An air cylinder's piston is split at its middle into two identical pieces; please design that piece. Z = 0 is the split, Z runs outward.

Shared across the split, each centred on it: a brittle ring magnet 32 × 18 × 6, whose field must reach sensors outside the barrel, and a split wear ring, 35.94 mm inside, 39.94 outside and 8 wide.

Each piece also carries:
- a lip seal 40 × 32 × 5.5, lips outward
- a polyurethane buffer seated at Z 14, up to 31 mm across, held by an inner lip of 21 mm bore, 1.5 thick
- an O-ring 12 × 1.5, sealing on the 11.96 mm rod

A 20 mm sleeve with a 12.1 mm bore presses on the outer end at Z 17; the clamp force is 5.6 kN. The barrel's bore is 40 mm. Air at 10 bar, proof 15, acts on either side, and speed reaches 1 m/s. We need 6,000 a year.

Aluminium 6061 keeps the moving mass low and does not short-circuit the magnet. The piece is turned from bar, with bore, seal groove and hub in one chucking so that they run true.

The body is 39.2 mm across, 0.4 mm off the barrel on each side, so the wear ring touches first. That ring sits on a 35.9 mm step, 4.2 mm long in each half.

The magnet's pocket is 3.1 mm deep. Two make 6.2 mm for a 6 mm magnet, so the halves meet at their rims and the clamp force bypasses it. After chamfers each rim has about 150 mm², or 37 MPa.

The lip seal gets a groove 32 mm in diameter and 6 mm wide, which leaves it 0.5 mm of end play. A 23 mm hub reaches Z 17, with a 21 mm groove at its root where the buffer's lip snaps in. The O-ring's seat, 14.4 mm wide and 2 deep, opens at the hub's end, and the sleeve closes it.

The model, in build123d:

```python
"""Piston half."""

from build123d import *

EDGE = 0.5  # usual chamfer
SMALL_EDGE = 0.3
FINE_EDGE = 0.15
STUD_HOLE = 12
PISTON_D, PISTON_HALF_L = 39.2, 14
MAGNET_SEAT_D, MAGNET_SEAT_L = 32.2, 3.1  # the halves meet at their rims, round the magnet, and carry the wear ring's whole width
WEAR_SEAT_D, WEAR_SEAT_L = 35.9, 4.2
LIP_GROOVE = (32, 6, 12)
HUB_D, HUB_END = 23, 17
BUFFER_GROOVE = (21, PISTON_HALF_L, 15.6)
STUD_RING_SEAT = (14.4, 2)


def half_section(points, plane=Plane.XZ):
    """Half section of a round piece, from (diameter, height) points."""
    with BuildSketch(plane) as section:
        Polygon(*[(d / 2, z) for d, z in points], align=None)
    return section.sketch


def groove(outer, sizes):
    """Half section of a groove (diameter, from, to) that opens toward the diameter outer."""
    d, start, end = sizes
    return half_section([(d, start), (outer, start), (outer, end), (d, end)])


PISTON_RIM = [(WEAR_SEAT_D - 2 * FINE_EDGE, 0), (WEAR_SEAT_D, FINE_EDGE), (WEAR_SEAT_D, WEAR_SEAT_L), (PISTON_D, WEAR_SEAT_L)]
MAGNET_POCKET = [(MAGNET_SEAT_D + 2 * SMALL_EDGE, 0), (MAGNET_SEAT_D, SMALL_EDGE), (MAGNET_SEAT_D, MAGNET_SEAT_L),
                 (STUD_HOLE + 2 * SMALL_EDGE, MAGNET_SEAT_L), (STUD_HOLE, MAGNET_SEAT_L + SMALL_EDGE)]
PISTON_OUTER = [(HUB_D - 2 * EDGE, HUB_END), (HUB_D, HUB_END - EDGE), (HUB_D, PISTON_HALF_L), (PISTON_D - 2 * EDGE, PISTON_HALF_L), (PISTON_D, PISTON_HALF_L - EDGE)]
PISTON_BORE = [(STUD_RING_SEAT[0] + 2 * SMALL_EDGE, HUB_END), (STUD_RING_SEAT[0], HUB_END - SMALL_EDGE), (STUD_RING_SEAT[0], HUB_END - STUD_RING_SEAT[1]),
               (STUD_HOLE, HUB_END - STUD_RING_SEAT[1])]

with BuildPart() as part:
    revolve(half_section([*MAGNET_POCKET[::-1], *PISTON_RIM, *PISTON_OUTER[::-1], *PISTON_BORE]))
    revolve(groove(PISTON_D, LIP_GROOVE), mode=Mode.SUBTRACT)
    revolve(groove(HUB_D, BUFFER_GROOVE), mode=Mode.SUBTRACT)

result = part.part
```
